Carries one corona point of an ionizer bar, with its socket and resistor. Datum: point axis at the bar's bottom edge; z up, x toward the resistor.

- Channel: hole 11.2 in the bottom; 22 wide inside; shelves at z = 13, 19.6 apart; barbs from z = 14.9, 20 apart. Entry from above.
- Point: 2 mm shank, tip at z = 0, changed blind from below with up to 10 N.
- Socket: tines 2.8 across from z = 13 to 21, spreading 0.15; collar 4.04 to z = 24; tail to 26.5, soldered.
- Resistor: 6.8 x 18; its lead meets a wire at x = 26.3, y = 3.
- Resin covers all joints; 20 kV.
- An identical holder faces this one, 62 away.
- Beside half of the holders the high-voltage module ends at x = -8.25; the plate, ending at x = -8, is its stop.
- Wires pass along x: two of 2 mm at y = ±5.5, z = 37; a 4 mm pair at z = 39.5. Hold all three near x = -6.5, below z = 44 and within 16.8 width. Over y = 0 the cover's screw port comes down to z = 44.3.
- 12,000 a year.

One moulding does it all, in glass-filled PBT, which stands the soldering.

A plate 21.6 mm wide and 1.6 mm thick snaps under the barbs and takes the point's push and pull. Below it a 10.9 mm nose fills the hole. The 8.5 mm cup inside narrows to a 2.3 mm throat, which leads a blind point into the socket. Above the throat the bore is at least 3.4 mm, so the tines can spread. The collar's seat is 4.0 mm, for a press fit.

Above the plate, a basin with walls up to 1.4 mm thick surrounds socket and resistor. It rises to 29.5 mm, so resin filled to 29 mm covers the tail by 2.5 mm. It ends at x = 30, leaving 2 mm to the facing holder.

A comb, 1.8 mm thick at the plate and 1.3 mm at its top, stands up to z = 43. The single wires pass 1.8 mm necks into 2.2 mm seats and lie there unsqueezed.

The mould parts on top of the plate; one slide forms the wire seats.

CAD program (CadQuery, mm):

```python
"""Holder. A cup round the point, a plate that snaps into the housing's grooves, a basin for socket and resistor, and a comb for the wires."""

import cadquery as cq

DRAFT, BORE_DRAFT, ROOT_R = 1, 0.5, 0.5  # of the mouldings
SHELF_Z = 13
NOSE_D, NOSE_PROUD, CUP_D, RIM_R = 10.9, 0.8, 8.5, 0.5
PLATE_L, PLATE_W, PLATE_T, PLATE_R = 16, 21.6, 1.6, 0.3
FUNNEL_Z, THROAT_Z, THROAT_D, MOUTH_GAP = 8, 12, 2.3, 0.2  # the funnel leads a new point into its socket
POST_D, TINE_ROOM, SEAT_D, BORE_TAPER = 7.2, 3.6, 4, 0.1
BASIN_FROM = -6.5
BASIN_TO = 30
BASIN_W = 13
BASIN_WALL = 1.4
BASIN_TOP = 29.5
COMB_T, COMB_W, COMB_TOP = 1.8, 15.6, 43  # its clips hold the wires
TINE_L = 8
COLLAR_L = 3
LEAD_IN = 0.2
WIRE_D = 2
PULSE_RUN, BUS_RUN, BUS_Y = 39.5, 37, 5.5  # the runs are heights; plus and minus run one on each side, which side depends on how the holder is turned, and the pulse pair between them
LEAD_NECK, PULSE_NECK, CLIP_PLAY, CLIP_FLARE = 1.8, 2.2, 0.2, 0.4  # the pair passes its neck one wire above the other
PLATE_TOP, POST_TOP = SHELF_Z + PLATE_T, SHELF_Z + TINE_L + COLLAR_L
BASIN_X, BASIN_L = (BASIN_FROM + BASIN_TO) / 2, BASIN_TO - BASIN_FROM
TWIST_D = 2 * WIRE_D


def rounded_rect(length, width, r):
    return cq.Sketch().rect(length, width).vertices().fillet(r)


def basin_room():
    room = (
        cq.Workplane("XY", origin=(BASIN_X, 0, PLATE_TOP))
        .placeSketch(rounded_rect(BASIN_L - 2 * BASIN_WALL, BASIN_W - 2 * BASIN_WALL, 1))
        .extrude(BASIN_TOP - PLATE_TOP, taper=-BORE_DRAFT)
    )
    post = (  # the post that carries the socket
        cq.Workplane("XY", origin=(0, 0, PLATE_TOP))
        .circle(POST_D / 2)
        .extrude(POST_TOP - PLATE_TOP, taper=DRAFT)
    )
    return room.cut(post).faces("<Z").edges().fillet(ROOT_R)


def wire_clip(d, neck, run, y=0):
    """A round seat for a wire at the height run. The wire is pressed down a funnel and through the neck, and then lies unsqueezed."""
    r = (d + CLIP_PLAY) / 2
    plane = cq.Workplane("YZ", origin=(BASIN_FROM, y, 0))
    funnel = (
        plane.polyline([
            (-neck / 2, run), (neck / 2, run), (neck / 2, run + r), (neck / 2 + CLIP_FLARE, COMB_TOP),
            (-neck / 2 - CLIP_FLARE, COMB_TOP), (-neck / 2, run + r),
        ])
        .close()
        .extrude(COMB_T, both=True)
    )
    seat = cq.Workplane("YZ", origin=(BASIN_FROM, y, run)).circle(r).extrude(COMB_T, both=True)
    return funnel.union(seat)


def comb_clips(pulse):
    """The clips of the plus and the minus lead, and between them that of the pulse pair, whose mouth the cover's screw port shuts."""
    clips = wire_clip(WIRE_D, LEAD_NECK, BUS_RUN, -BUS_Y).union(wire_clip(WIRE_D, LEAD_NECK, BUS_RUN, BUS_Y))
    if pulse:
        clips = clips.union(wire_clip(TWIST_D, PULSE_NECK, PULSE_RUN))
    return clips


basin = cq.Workplane("XY", origin=(BASIN_X, 0, PLATE_TOP)).placeSketch(rounded_rect(BASIN_L, BASIN_W, 1 + BASIN_WALL))

holder = (
    cq.Workplane("XY", origin=(0, 0, PLATE_TOP))
    .placeSketch(rounded_rect(PLATE_L, PLATE_W, 1))
    .extrude(-PLATE_T, taper=DRAFT)
    .faces("<Z").edges().fillet(PLATE_R)
    .union(basin.extrude(-PLATE_T, taper=DRAFT))
    .union(basin.extrude(BASIN_TOP - PLATE_TOP, taper=BORE_DRAFT))
)

comb = (
    cq.Workplane("XY", origin=(BASIN_FROM, 0, PLATE_TOP))
    .rect(COMB_T, COMB_W)
    .extrude(COMB_TOP - PLATE_TOP, taper=BORE_DRAFT)
)
holder = holder.union(comb).cut(comb_clips(pulse=True)).cut(basin_room())

nose = (
    cq.Workplane("XY", origin=(0, 0, -NOSE_PROUD))
    .circle(NOSE_D / 2)
    .extrude(SHELF_Z + NOSE_PROUD, taper=-BORE_DRAFT)
)
holder = (
    holder.union(nose)
    .edges(cq.selectors.NearestToPointSelector((0, 0, SHELF_Z)))
    .fillet(ROOT_R)
)

# cup, funnel, throat, room for the tines, and the collar's seat
floor, shoulder = SHELF_Z - MOUTH_GAP, SHELF_Z + TINE_L
bore = (
    cq.Workplane("XZ")
    .polyline([
        (0, -NOSE_PROUD), (CUP_D / 2, -NOSE_PROUD), (CUP_D / 2 - BORE_TAPER, FUNNEL_Z), (THROAT_D / 2, THROAT_Z),
        (THROAT_D / 2, floor), (TINE_ROOM / 2 - BORE_TAPER, floor), (TINE_ROOM / 2, shoulder), (SEAT_D / 2, shoulder),
        (SEAT_D / 2, POST_TOP - LEAD_IN), (SEAT_D / 2 + LEAD_IN, POST_TOP), (0, POST_TOP),
    ])
    .close()
    .revolve(360, (0, 0), (0, 1))
)
holder = holder.cut(bore).faces("<Z").edges().fillet(RIM_R)

result = holder
```
